A small servo motor in a robot's forearm drives the wrist by a toothed belt. This part holds the motor and lets the belt be tensioned. The origin is the motor's axis on the forearm's milled seat; x runs along the belt.
- Seat: a recess 64 mm (x) by 72 mm, R5 corners, with M4 threads at (±20, ±29)
- Motor behind the seat plane: 0.7 kg, 40 mm square, pilot 30 mm across and 2.5 mm high, four M4 threads on a 46 mm circle at 45°
- Belt's lower edge 5.8 mm above the seat
- Tensioning travel ±1.5 mm along x
- Belt pull about 75 N at peak torque, plus pretension
- Closed, dry room
- 400 a year

Holes and slots in a flat sheet are all it takes, so the plate is laser cut from S235 and zinc plated; no bend or milling is needed.

It measures 56 x 70 mm. In the 64 mm recess that leaves 4 mm at each end, enough for the 1.5 mm of travel. At 3 mm the sheet is thicker than the motor's 2.5 mm pilot, so the pilot stays below the surface, and the belt still runs 2.8 mm above it.

The motor is fixed to the plate by four round holes and centred by a 30.3 mm hole. The adjustment lies in the four outer holes, which are slots 4.5 mm wide with 3 mm between centres, along the belt. Plate and motor slide together, so the motor stays square while the belt is drawn tight.

The part in FreeCAD (millimetres):

```python
"""Bend plate."""

import math
import FreeCAD as App
import Part
from FreeCAD import Vector

CLEAR = {4: 4.5}
BEND_SERVO = {"pilot": 30, "pcd": 46}
TENSION = 1.5
BEND_PLATE = (56, 70, 3)
BEND_PLATE_PITCH = (40, 58)


def circle_of(pcd, count, z, start=0):
    angles = [math.radians(start + 360 * k / count) for k in range(count)]
    return [Vector(pcd / 2 * math.cos(a), pcd / 2 * math.sin(a), z) for a in angles]


def corners_of(pitch, z):
    return [Vector(sx * pitch[0] / 2, sy * pitch[1] / 2, z) for sx, sy in ((1, 1), (-1, 1), (-1, -1), (1, -1))]


def slot(at, separation, width, height):
    x, r = separation / 2, width / 2
    wire = Part.Wire([
        Part.LineSegment(at + Vector(-x, -r, 0), at + Vector(x, -r, 0)).toShape(),
        Part.Arc(at + Vector(x, -r, 0), at + Vector(x + r, 0, 0), at + Vector(x, r, 0)).toShape(),
        Part.LineSegment(at + Vector(x, r, 0), at + Vector(-x, r, 0)).toShape(),
        Part.Arc(at + Vector(-x, r, 0), at + Vector(-x - r, 0, 0), at + Vector(-x, -r, 0)).toShape(),
    ])
    return Part.Face(wire).extrude(Vector(0, 0, height))


def servo_holes(servo, z=0):
    return circle_of(servo["pcd"], 4, z, 45)


def make_bend_plate():
    length, width, thickness = BEND_PLATE
    plate = Part.makeBox(length, width, thickness, Vector(-length / 2, -width / 2, 0))
    upright = [e for e in plate.Edges if e.BoundBox.ZLength > thickness / 2]
    plate = plate.makeFillet(4, upright)

    # The cutting tools stand 1 mm proud of both faces
    height = thickness + 2
    tools = [slot(at, 2 * TENSION, CLEAR[4], height) for at in corners_of(BEND_PLATE_PITCH, -1)]
    tools.append(Part.makeCylinder((BEND_SERVO["pilot"] + 0.3) / 2, height, Vector(0, 0, -1)))
    tools += [Part.makeCylinder(CLEAR[4] / 2, height, at) for at in servo_holes(BEND_SERVO, -1)]
    return plate.cut(tools)


result = make_bend_plate()
Part.show(result)
```
